The left end of a television cabinet hangs out well beyond its main legs. This part runs sideways beneath it and gives it a foot, so that 45 kg on a corner doesn't tip the cabinet.

Distances are measured to the left from the face of the brace it joins, and heights from the floor:

- The cabinet's floor board is at a height of 120 mm and ends at 451 mm. It has cam bolts at 80 and 272 mm and 8 mm dowels at 112 and 240.
- The brace has a cam bolt at a height of 60 mm and dowels at 28 and 92.
- All the cam bolts are for 15 mm cams centred 24 mm in from this part's edge. The dowels stand out 19 mm.
- The foot must stand at least 220 mm out, on a knock-in glide 2 mm high with a 5 mm stem.
- The foot may see 800 N. The end panel, 442 mm out, brings 450 N of that.
- People look at it from the front.

Quantity: 2,000 a year.

The foot's distance out is what stops the tipping, so I put the glide 246 mm from the brace. The upper edge runs on to 351 mm, to support more of the floor board. From there the end drops 30 mm, then slopes back at about 45 degrees to a toe at 266 mm, with the corner between the two rounded to 20 mm. This keeps the foot well back from the cabinet's end.

The end panel's 450 N acts 196 mm beyond the glide. On an unbored section of 18 x 118 mm that gives 450 × 196 over 41,800 mm³, about 2.1 N/mm². The weakest section is further out, through the cam bore at 272 mm, where the lever is 170 mm. Counting only the 18 x 80 mm of wood below the bore, that gives 450 × 170 over 19,200 mm³, about 4 N/mm². MDF breaks at about 20 N/mm², so one thickness is enough.

All three cam bores are in the rear face, out of sight, so this is a left-hand part. It is routed from paper-faced sheet and then bored in its edges for bolts, dowels and the glide's stem.

The part in CadQuery (millimetres):

```python
"""Left wing."""

import cadquery as cq

BOARD = 18
BASE_H = 120  # floor to the underside of the carcass
GLIDE_H = 2
GLIDE_HOLE = 5
GLIDE_IN = 20
PILLAR_X = 340
WING_TIP = 700
WING_TOE = 615
WING_KNEE = 90
WING_BLEND = 20
WING_ROOT = PILLAR_X + BOARD / 2
CAM_D = 15
CAM_BORE = 13.5
CAM_SETBACK = 24
DOWEL_HOLE = 8
FACE_DEPTH = 12
EDGE_DEPTH = 20


def drill_edge(body, edge, cams, dowels, cam_seats):
    """Holes in a seam's edge, and the cam bores that meet them."""
    cam_holes = edge.pushPoints(cams).circle(DOWEL_HOLE / 2).extrude(-CAM_SETBACK)
    dowel_holes = edge.pushPoints(dowels).circle(DOWEL_HOLE / 2).extrude(-EDGE_DEPTH)
    cam_bores = (
        cq.Workplane("XZ", origin=(0, BOARD / 2, 0))
        .pushPoints(cam_seats)
        .circle(CAM_D / 2)
        .extrude(CAM_BORE)
    )
    return body.cut(cam_holes).cut(dowel_holes).cut(cam_bores)


hand = -1

tip, toe = hand * (WING_TIP - WING_ROOT), hand * (WING_TOE - WING_ROOT)
wing = (
    cq.Workplane("XZ")
    .polyline([(0, GLIDE_H), (toe, GLIDE_H), (tip, WING_KNEE), (tip, BASE_H), (0, BASE_H)])
    .close()
    .extrude(BOARD / 2, both=True)
    .edges("|Y")
    .edges(cq.selectors.NearestToPointSelector((tip, 0, WING_KNEE)))
    .fillet(WING_BLEND)
)

# top edge
wing = drill_edge(
    wing,
    cq.Workplane("XY", origin=(0, 0, BASE_H)),
    cams=[(hand * 80, 0), (hand * 272, 0)],
    dowels=[(hand * 112, 0), (hand * 240, 0)],
    cam_seats=[(hand * 80, BASE_H - CAM_SETBACK), (hand * 272, BASE_H - CAM_SETBACK)],
)

# root edge
wing = drill_edge(
    wing,
    cq.Workplane("YZ"),
    cams=[(0, 60)],
    dowels=[(0, 28), (0, 92)],
    cam_seats=[(hand * CAM_SETBACK, 60)],
)

# glide
wing = wing.cut(
    cq.Workplane("XY", origin=(toe - hand * GLIDE_IN, 0, GLIDE_H))
    .circle(GLIDE_HOLE / 2)
    .extrude(FACE_DEPTH)
)

result = wing
```
